- Lower half of a sprung post under a mower's floating hood. It rises when the hood is lifted; in the front posts it takes a magnet away from a sensor below.
- Datum: the post's axis, at the mouth of its well.
- Well: 19 mm across, 19 deep.
- Cap on the well: guide bore 10.4 mm at 1.2 above; its stop face lies 8.5 below. Travel: 8 mm.
- Return spring: 15.4 mm outside, 0.9 mm wire, pushing down from the cap.
- Bending spring to the hood: 8.4 mm inside, lower end 8 above. It must not slip off.
- A 1.2 mm wire rope runs through to the hood. Its stop, 3 x 3 mm, bears upward at 12.5 below.
- Magnet 6 x 3 mm, as low as possible.
- Worst pull: 140 N, the whole mower on one post.
- Damp, dust, no grease. 60,000 a year.

It must slide dry in a dusty place, which suggests acetal. The flange, 18.4 mm across and 2.5 thick, runs in the well with 0.3 mm of room all round. It carries the return spring and meets the cap's stop after 8 mm. The stem tapers from 10.4 to 9.8 mm, so it is loose in the cap at rest and better guided when raised.

On top a spigot of 8.56 mm grips the bending spring, and a barb 0.2 mm high holds its end coil.

Rope stop and magnet go in from below, the magnet last, pressed into the foot. The rope's stop bears on a ledge 2 mm thick: 140 N on 5.3 mm² is 26 MPa, well within acetal's strength.

Moulding suits 60,000 a year; two jaws in the mould form the barb. A flat on the flange keeps the gate's stub off the well's wall.

The model, in FreeCAD:

```python
"""Post plunger."""

import math
import FreeCAD as App
import Part
from FreeCAD import Vector

DRAFT = 1
GATE_SINK = 0.8  # room for the vestige of a gate that faces another piece
POST_WELL_H = 19
PLUNGER_R = 9.2
SPIGOT_R, SPIGOT_BARB = 4.28, 0.2  # the bending spring's end coils are wound open onto it, past the barb
ROPE_D, NIPPLE, NIPPLE_SEATS = 1.2, (3, 3), (-12.5, 27)  # a wire rope with a swaged stop at each end ties the hood to the plunger, and keeps the bending spring squeezed; the second seat is the upper stop's


def lean(degrees):
    return math.tan(math.radians(degrees))


def rectangle(x0, x1, y0, y1, z, grow=0.0):
    """A rectangle at height z, moved outward by grow."""
    x0, x1, y0, y1 = x0 - grow, x1 + grow, y0 - grow, y1 + grow
    return Part.makePolygon([Vector(x0, y0, z), Vector(x1, y0, z), Vector(x1, y1, z), Vector(x0, y1, z), Vector(x0, y0, z)])


def drafted(sides, root, tip, draft=DRAFT):
    """A rectangle that stands at height root and narrows toward tip."""
    return Part.makeLoft([rectangle(*sides, root), rectangle(*sides, tip, -abs(tip - root) * lean(draft))], True, True)


def turned(profile, degrees=360):
    """A profile (r, z) revolved about z."""
    points = [Vector(r, 0, z) for r, z in profile]
    face = Part.Face(Part.makePolygon(points + points[:1]))
    return face.revolve(Vector(0, 0, 0), Vector(0, 0, 1), degrees)


def spigot():
    """The outline (r, z) of a seat for the bending spring, from its shoulder to its tip."""
    return [(SPIGOT_R, 0), (SPIGOT_R, 3), (SPIGOT_R + SPIGOT_BARB, 3.6), (SPIGOT_R + SPIGOT_BARB, 4.2), (3.6, 8)]


foot, seat, hole, cup = -POST_WELL_H, NIPPLE_SEATS[0], ROPE_D / 2 + 0.15, NIPPLE[0] / 2 + 0.2
plunger = turned([(2.955, foot), (PLUNGER_R, foot), (PLUNGER_R - 0.05, foot + 2.5), (5.2, foot + 2.5), (4.9, 8), *((r, 8 + z) for r, z in spigot()), (2.6, 16), (2.3, seat + 2), (hole, seat + 2),
                  (hole, seat), (cup, seat), (cup + 0.05, foot + 3), (2.955, foot + 3)])  # the rope's stop, and under it the magnet, go in from below
plunger = plunger.cut(drafted((PLUNGER_R - GATE_SINK, 12, -6, 6), foot - 1, foot + 4, -DRAFT))  # a flat keeps the gate off the well's wall

result = plunger
Part.show(result)
```
